A motor controller sits in an opening of a drone's plastic housing. This part closes the opening, carries the controller on its inside and gives the heat to the air outside.

Positions from the opening's centre, length first:
- Opening 70 x 38 mm; flat seat round it 88 x 46, with screw pilots at ±39, ±14 for 2.9 mm tapping screws, heads 5.5 across.
- Controller: 66 x 36, 74 g, two M3 threads at ±20 on the centre line; button heads 5.7 across.
- Water leaves at ±39 on the centre line.
- Heat: 15 W lasting in a 24 m/s airflow along the length (the pusher's controller), or 25 W for two minutes in hover (a lift motor's, which idles in cruise and so starts at air temperature).
- Controller case below 90 °C in 45 °C air.
- 300 a year.

Lid, bracket and cooler are one piece, milled from 6061-T6. At 300 a year an extrusion die or a casting would save little.

The base covers the seat, 88 x 46, and is 2 thick. Six fins stand along the airflow, 64 long, 5 high and 1.5 thick. They stop at ±32, which clears the end screws' heads. The middle gap is 9.5 wide for the controller's screws; the others are 4.5.

Fins and base offer about 7,900 mm². At roughly 70 W/m²K in cruise that is 0.55 W/K, so 15 W raises it 27 K. In hover I count on no air: 25 W for 120 s is 3,000 J. Sink and controller store about 94 J/K together, so they rise 32 K, to 77 °C.

All eight holes are 3.4 mm: four for the housing, two for the controller and two as drains.

The part in OpenSCAD (millimetres):

```openscad
// Heat sink.

$fn = 96;

SINK_W = 46;
SINK_L = 88;
SINK_T = 2;
FIN_H = 5;
FIN_T = 1.5;
FIN_L = 64;
SINK_FINS = [-17.5, -11.5, -5.5, 5.5, 11.5, 17.5];
SINK_SCREWS = [for (x = [-14, 14], y = [-39, 39]) [x, y]];
SINK_DRAINS = [[0, -39], [0, 39]];
ESC_SCREWS = [[0, -20], [0, 20]];
CORNER_R = 4;
HOLE_D = 3.4;
eps = 0.01;

module circles(d, points) {
    for (p = points)
        translate(p) circle(d = d);
}

module rounded_rectangle(w, l, r) {
    offset(r = r)
        square([w - 2 * r, l - 2 * r], center = true);
}

module heat_sink() {
    translate([0, 0, -SINK_T])
        linear_extrude(SINK_T)
            difference() {
                rounded_rectangle(SINK_W, SINK_L, CORNER_R);
                circles(HOLE_D, concat(SINK_SCREWS, SINK_DRAINS, ESC_SCREWS));
            }

    // Fins run slightly into the plate
    for (x = SINK_FINS)
        translate([x - FIN_T / 2, -FIN_L / 2, -SINK_T - FIN_H])
            cube([FIN_T, FIN_L, FIN_H + eps]);
}

heat_sink();
```
